An incubator's front frame has a service hatch, hidden by a pull-off valance. This part shuts the hatch, so that a user who refills the water tank reaches nothing live or hot.

Positions in mm: x from the centre, z from the floor, y = 0 at the frame's front face.

- The hatch is 400 wide and 92 high, centred at x = 0, z = 173.
- The water tank's nose comes out through it, from x = 20 to 180 and z = 129 to 169. Its filler stands on top, with the cap up to z = 196 and from y = -52.5 to -11.5. Both stay in place while the panel comes off.
- M5 threads wait in the frame at x = ±212, z = 173.
- The valance's top sheet has its underside at z = 222.8, and the frame ends at z = 116.
- Gaps round the tank: 3 or less.
- Removed only for service, with a screwdriver. Splashes of water are likely.
- 1,000 a year.

A flat plate does this job. It is laser-cut from 1.5 mm DC01 and powder coated against splashes, with no bends.

It lies on the frame's face and measures 444 x 101 mm, from z = 121 to 222. That overlaps the hatch by 22 mm at the sides, 6 mm below and 3 mm above. The top overlap is small because the valance leaves no more: 0.8 mm remains under its sheet.

The tank's nose and filler cannot move, so the plate has a notch open at its lower edge and lifts off over them: raised 30 mm, it comes forward 5 mm above the cap. The notch leaves 1 mm at each side of the nose and 2 mm above it. Two 5.5 mm holes take the M5 screws with a little play. The outer corners are rounded 4 mm, as hands work near them.

The model, in OpenSCAD:

```openscad
// Service panel.

$fn = 96;

T = 1.5;
BOTTOM = 116;
FLOOR = BOTTOM + 2 * T;
HATCH_W = 400;
HATCH_Z = 173;
VALANCE_TOP = 224;
TANK_X = 100;
TANK_W = 160;
TANK_STEP = 169;

HATCH_SCREWS = [for (side = [-1, 1]) [side * (HATCH_W / 2 + 12), HATCH_Z]];

x = HATCH_W / 2 + 22;
nose = TANK_W / 2 + 1;

module block(x0, x1, z0, z1) {
    translate([x0, z0]) square([x1 - x0, z1 - z0]);
}

module holes(places, d) {
    for (place = places) translate(place) circle(d = d);
}

module panel() {
    rotate([90, 0, 0])
        linear_extrude(T)
            difference() {
                offset(r = 4) offset(delta = -4)
                    block(-x, x, FLOOR + 2, VALANCE_TOP - 2);
                block(TANK_X - nose, TANK_X + nose, FLOOR, TANK_STEP + 2);
                holes(HATCH_SCREWS, 5.5);
            }
}

panel();
```
